Padding for the seat of a home gym. The user sits on it for presses and pulldowns, and hooks the knees over two foam rollers just ahead of its front edge for leg extensions.

- It is carried by a flat plywood board, 490 mm long. The board is 194 mm wide near the front, 284 mm at its widest and 250 mm near the rear, with bowed sides and ends and rounded corners.
- Two nut flanges, 22 mm across, stand 1.5 mm above the board on its centreline, 330 mm apart. They must not be felt.
- A vinyl-coated cloth 1 mm thick is drawn over the padding and round the board, and must lie without creases.
- Users up to 1,350 N, sliding on and off.
- Needed: 1,000 a year.

Spread over the board's 0.12 m², 1,350 N is only about 11 kPa, but a seated person loads far less than the whole area, and the thighs press on the front edge. I make the padding 49 mm thick, which also buries the two nut flanges.

The top is flat, so the user can sit further forward or back. Its whole edge is rounded to 25 mm radius. That takes the pressure off the backs of the thighs, and lets the cloth turn down without a sharp fold. Below the rounding, 24 mm of upright side remains, flush with the board, so the cloth runs straight on to the underside. The corners in plan are rounded to 31 mm for the same reason.

I have it moulded as one foam piece and glued to the board. A mould gives the rounded edge directly, where a block cut from sheet would need trimming by hand.

The model, in FreeCAD:

```python
"""Seat foam."""

import math

import FreeCAD as App
import Part
from FreeCAD import Vector

PAD_SKIN, BOARD_T, PAD_EDGE = 1, 15, 26
SEAT_PLAN, SEAT_CREST = [(-248, 0), (-238, 98), (20, 143), (240, 126), (244, 0)], 65


def mirrored(point):
    """The same point on the other side of the pad."""
    return Vector(point.x, -point.y, 0)


def rounded(first, second, corner, radius):
    """Start, middle and end of the arc that rounds the corner inside two circles."""
    across = second.Center - first.Center
    gap = across.Length
    across.normalize()
    r1, r2 = first.Radius - radius, second.Radius - radius
    along = (gap**2 + r1**2 - r2**2) / (2 * gap)
    aside = Vector(-across.y, across.x, 0) * math.sqrt(r1**2 - along**2)
    foot = first.Center + across * along
    center = min(foot + aside, foot - aside, key=lambda p: (p - corner).Length)
    start = center + (center - first.Center).normalize() * radius
    end = center + (center - second.Center).normalize() * radius
    middle = center + (start + end - center * 2).normalize() * radius
    return [start, middle, end]


def cushion(plan, crest, inset):
    """A pad's shape: half its plan as two ends and a side, and its height along the middle."""
    (nose, _), front, waist, rear, (tail, _) = [
        (x - math.copysign(inset, x), y - inset) for x, y in plan
    ]
    nose, tail = Vector(nose, 0, 0), Vector(tail, 0, 0)
    front, waist, rear = [Vector(x, y, 0) for x, y in (front, waist, rear)]

    front_end = Part.Circle(mirrored(front), nose, front)
    side = Part.Circle(front, waist, rear)
    rear_end = Part.Circle(mirrored(rear), tail, rear)
    radius = PAD_EDGE + 6 - inset
    half = (
        rounded(front_end, side, front, radius)
        + [waist]
        + rounded(side, rear_end, rear, radius)
    )

    # Every arc runs through three points and shares its ends with its neighbours
    half_low = [mirrored(p) for p in half]
    points = half_low + [tail] + half[::-1] + [nose, half_low[0]]
    arcs = [Part.Arc(*points[i:i + 3]).toShape() for i in range(0, len(points) - 2, 2)]

    height = crest - inset
    pad = Part.Face(Part.Wire(arcs)).extrude(Vector(0, 0, height))
    top_edges = [e for e in pad.Edges if e.CenterOfMass.z > height - 0.01]
    return pad.makeFillet(PAD_EDGE - inset, top_edges)


result = cushion(SEAT_PLAN, SEAT_CREST - BOARD_T, PAD_SKIN)
Part.show(result)
```
